To give a toy robot's white leg an armoured look, the right thigh gets a raised blue panel on its outer face. It carries nothing, but children will pick at its edges and it must not come off.

Positions are from the hip's axis, depths outward from the thigh's seam. The thigh's skin is curved and leans outward toward the knee: at its highest it stands 6.6 mm out at 5 mm below the hip, 8.4 at 13, 10.2 at 19 and 12.4 at 24. Two holes are ready in it, both 3 mm behind the axis, 9.5 and 19 mm below it. They are 2.5 mm across, true from 3.6 to 6.4 mm out, and slightly wider beyond.

The shin's knee boss comes up to 30.5 mm below the hip, so stay above that. 100,000 a year.

A panel that children pick at needs a tight seam and a deep hold. Its underside follows the thigh's skin with a 0.05 mm gap, and two pegs are cemented into the holes.

The pegs are 2.42 mm across, which leaves 0.08 mm for cement. They have a lead-in and reach to 3.8 mm from the seam, so they fill the true part of the holes; above it they thicken slightly toward the panel.

The panel is about 16 mm wide and 30 mm high and ends 26.5 mm below the hip, 4 mm above the shin's boss. Its flat face leans with the thigh and stands 5 to 6.5 mm proud, with chamfered edges.

Solid, it would sink as it cooled. I therefore hollow it to a 1.5 mm wall and steady the pegs with two ribs, one through both pegs and one across the lower. Ribs as thick as the wall would sink lines into the flat blue, so these are only 0.65 to 0.8 mm thick where they meet it, about half the wall. The pegs can't slim down there, as they must thicken toward the panel to leave the mould. At 2.6 mm they still draw shallow dimples, so the mould gives the face a spark-eroded texture to hide them. Blue ABS gives the colour without paint, and the mould parts along the curved rim.

The part in FreeCAD (millimetres):

```python
"""Right thigh pad."""

import math
import FreeCAD as App
import Part
from FreeCAD import Vector


def slope(degrees):
    return math.tan(math.radians(degrees))


WALL = 1.5
REACH = 45  # a boss, rib or opening that runs out to the skin
LAND = 2.7  # the true length of a fit; the rest of a pin or bore has draft
GLUE = 0.08
PEG_D = 2.5
THIGH_ROWS = [(-35, -16, 7.5, 18.6, 18.8, 3.8), (-30, -15.8, 8.4, 16.8, 18.8, 3.8), (-24, -15, 10.6, 12.4, 18.6, 3.7), (-19, -14.2, 11.6, 10.2, 15.4, 3.6),
    (-13, -13.2, 11.8, 8.4, 14.1, 3.5), (-5, -12, 11.7, 6.6, 14, 3.6), (11.5, -11.5, 11.5, 4.6, 14, 3.6)]
THIGH_TOP = 11.5
PAD = [(-8, -26.5, 3), (6.2, -26.5, 3), (7.6, 3.4, 4), (-7.2, 3.4, 4)]
PAD_TOP = ((3.4, 10.6), (-26.5, 18.4))  # (z, x) of its outer face, which has a spark-eroded texture
PAD_RIB = 0.45  # at the seam; draft brings it to 0.8 at most under the face, which thicker ribs would mark
PAD_PEGS, PAD_PEG_X, PAD_SEAM = [(3, -9.5), (3, -19)], 3.8, 0.05


def outline(origin, up, points, inset=0):
    """A closed wire through corners (u, v, radius), anticlockwise, moved inward by inset.
    u runs along y and v along up."""
    corners = [Vector(u, v, 0) for u, v, _ in points]
    ways = [(b - a).normalize() for a, b in zip(corners, corners[1:] + corners[:1])]
    edges, ends = [], []
    for k, corner in enumerate(corners):
        before, after = ways[k - 1], ways[k]
        turn = math.atan2(before.cross(after).z, before.dot(after))
        both = before + after
        inward = Vector(-both.y, both.x, 0).normalize()
        corner = corner + inward * (inset / math.cos(turn / 2))
        r = max(points[k][2] - inset, 0.3)
        run, bulge = r * math.tan(turn / 2), r / math.cos(turn / 2) - r
        ends.append([origin + Vector(0, p.x, 0) + up * p.y for p in (corner - before * run, corner + inward * bulge, corner + after * run)])
    for k, (start, middle, end) in enumerate(ends):
        edges.append(Part.Arc(start, middle, end).toShape())
        edges.append(Part.LineSegment(end, ends[(k + 1) % len(ends)][0]).toShape())
    return Part.Wire(edges)


def rib(y0, y1, z0, z1):
    """A rib from the seam outward; it widens on its way by draft."""
    wires = []
    for x in (0, REACH):
        d = x * slope(0.6)
        corners = [(y0 - d, z0 - d), (y1 + d, z0 - d), (y1 + d, z1 + d), (y0 - d, z1 + d), (y0 - d, z0 - d)]
        wires.append(Part.makePolygon([Vector(x, y, z) for y, z in corners]))
    return Part.makeLoft(wires, True, True)


def turned(at, profile):
    """A profile (radius, height) revolved about the x direction through at."""
    y, z = at
    face = Part.Face(Part.makePolygon([Vector(h, y + r * 0.6, z + r * 0.8) for r, h in profile + profile[:1]]))
    return face.revolve(Vector(0, y, z), Vector(1, 0, 0), 360)


def peg(at, hole, root, tip):
    """A peg with a lead-in, which is cemented into a hole of that size."""
    r = (hole - GLUE) / 2
    rest = root - tip - LAND
    return turned(at, [(0, tip), (r - 0.3, tip), (r, tip + 0.3), (r, tip + LAND), (r + rest * slope(0.7), root), (0, root)])


def spline(points, first, last):
    """A cubic curve through points at parameters 0, 1, 2..., with these derivatives at its ends."""
    n = len(points) - 1
    poles = [points[0], points[0] + first / 3, *points[1:-1], points[-1] - last / 3, points[-1]]
    for _ in range(60):  # each round at least halves the error
        for k in range(1, n):
            a, c = 1 / 4 if k == 1 else 1 / 6, 1 / 4 if k == n - 1 else 1 / 6
            poles[k + 1] = (points[k] - poles[k] * a - poles[k + 2] * c) / (1 - a - c)
    curve = Part.BSplineCurve()
    curve.buildFromPolesMultsKnots(poles, [4] + [1] * (n - 1) + [4], [float(k) for k in range(n + 1)], False, 3)
    return curve.toShape()


def section(lean, z, u0, u1, high, n):
    """Half a section at z, u0 to u1 wide at the seam and high above it. n: 2 an ellipse, 3 full, 6 nearly square."""
    u, half = (u0 + u1) / 2, (u1 - u0) / 2
    lean = min(lean * high, 0.6 * half)
    turns = [k * math.pi / 200 for k in range(201)]
    rise = [math.sin(t) ** (2 / n) if 0 < k < 200 else 0 for k, t in enumerate(turns)]
    fine = [Vector(high * r, u + (half - lean * r) * math.copysign(abs(math.cos(t)) ** (2 / n), math.cos(t)), z) for t, r in zip(turns, rise)]
    run = [0]
    for a, b in zip(fine, fine[1:]):
        run.append(run[-1] + (b - a).Length)
    points = [fine[0]]
    for k in range(1, 12):
        s = run[-1] * k / 12
        i = sum(d <= s for d in run) - 1
        points.append(fine[i] + (fine[i + 1] - fine[i]) * ((s - run[i]) / (run[i + 1] - run[i])))
    points.append(fine[-1])
    first, last = [Vector(way * high, -lean, 0).normalize() * (run[-1] / 12) for way in (1, -1)]
    return Part.Wire([spline(points, first, last), Part.LineSegment(points[-1], points[0]).toShape()])


def closed_end(row, depth):
    """Rows that close an end over depth, as a barrel round a pivot."""
    z, u0, u1, high, n = row
    u, shares = (u0 + u1) / 2, (0.12, 0.2, 0.3, 0.4, 0.5, 0.6, 0.7, 0.8, 0.87, 0.93, 0.97, 0.99, 1)
    return [(z + depth * (1 - math.sqrt(1 - f * f)), u + (u0 - u) * f, u + (u1 - u) * f, high * (1 - 1.3 * (1 - f) ** 4), n) for f in shares]


def even(rows, count=20):
    """Rows at even steps, on curves that pass through the given ones and never overshoot them."""
    steps = [math.hypot(b[0] - a[0], max(abs(v - u) for u, v in zip(a[1:4], b[1:4]))) for a, b in zip(rows, rows[1:])]
    rates = [[(v - u) / h for u, v in zip(a, b)] for a, b, h in zip(rows, rows[1:], steps)]
    slopes = [rates[0], *([2 * p * q / (p + q) if p * q > 0 else 0 for p, q in zip(a, b)] for a, b in zip(rates, rates[1:])), rates[-1]]
    out = []
    for i in range(count):
        s, k = i * sum(steps) / (count - 1), 0
        while k < len(steps) - 1 and s > steps[k]:
            s, k = s - steps[k], k + 1
        t, h = s / steps[k], steps[k]
        out.append([(1 + 2 * t) * (1 - t) ** 2 * a + t * (1 - t) ** 2 * h * p + t * t * (3 - 2 * t) * b + t * t * (t - 1) * h * q
            for a, b, p, q in zip(rows[k], rows[k + 1], slopes[k], slopes[k + 1])])
    return out


def around(rows):
    return [(rows[max(k - 1, 0)], rows[min(k + 1, len(rows) - 1)]) for k in range(len(rows))]


def thigh_loft():
    """The outer half of the thigh, lofted through rows (v, u0, u1, depth on side 1, depth on side -1, n)."""
    rows = [(z, u0, u1, one, n) for z, u0, u1, one, _, n in THIGH_ROWS]
    rows = even(rows[:-1] + closed_end(rows[-1], -THIGH_TOP)[::-1])
    steep = [min(math.hypot(1, max(abs(b[1] - a[1]), abs(b[2] - a[2])) / (b[0] - a[0])), 4) for a, b in around(rows)]
    return Part.makeLoft([section(slope(2) * s, *r) for r, s in zip(rows, steep)], True, False, False, 8)


def pad_body(wall=0.0):
    """A chamfered block whose face leans with the thigh."""
    (z0, x0), (z1, x1) = PAD_TOP
    lean = (x1 - x0) / (z1 - z0)
    wires = [outline(Vector(2, 0, 0), Vector(0, 0, 1), PAD, wall - 0.3)]
    for drop, inset in ((1.6 + wall * 0.4, wall), (wall, 1.6 + wall * 0.4)):
        origin, up = Vector(x0 - lean * z0 - drop, 0, 0), Vector(lean, 0, 1).normalize()
        wires.append(outline(origin, up, [(y, z * math.hypot(1, lean), r) for y, z, r in PAD], inset))
    return Part.makeLoft(wires, True, True)


def make_left_thigh_pad():
    y, z = PAD_PEGS[1]
    room = pad_body(WALL).translated(Vector(-0.01, 0, 0))
    room = room.cut([rib(y - PAD_RIB / 2, y + PAD_RIB / 2, -30, 6), rib(-10, 10, z - PAD_RIB / 2, z + PAD_RIB / 2)])  # they steady the pegs
    cover = pad_body().cut([room, thigh_loft().translated(Vector(PAD_SEAM, 0, 0))])
    (z0, x0), (z1, x1) = PAD_TOP
    pegs = [peg((y, z), PEG_D, x0 + (z - z0) * (x1 - x0) / (z1 - z0) - 0.9, PAD_PEG_X) for y, z in PAD_PEGS]
    return cover.fuse(pegs).removeSplitter()


left_piece = make_left_thigh_pad()

result = left_piece.mirror(Vector(0, 0, 0), Vector(1, 0, 0))
Part.show(result)
```
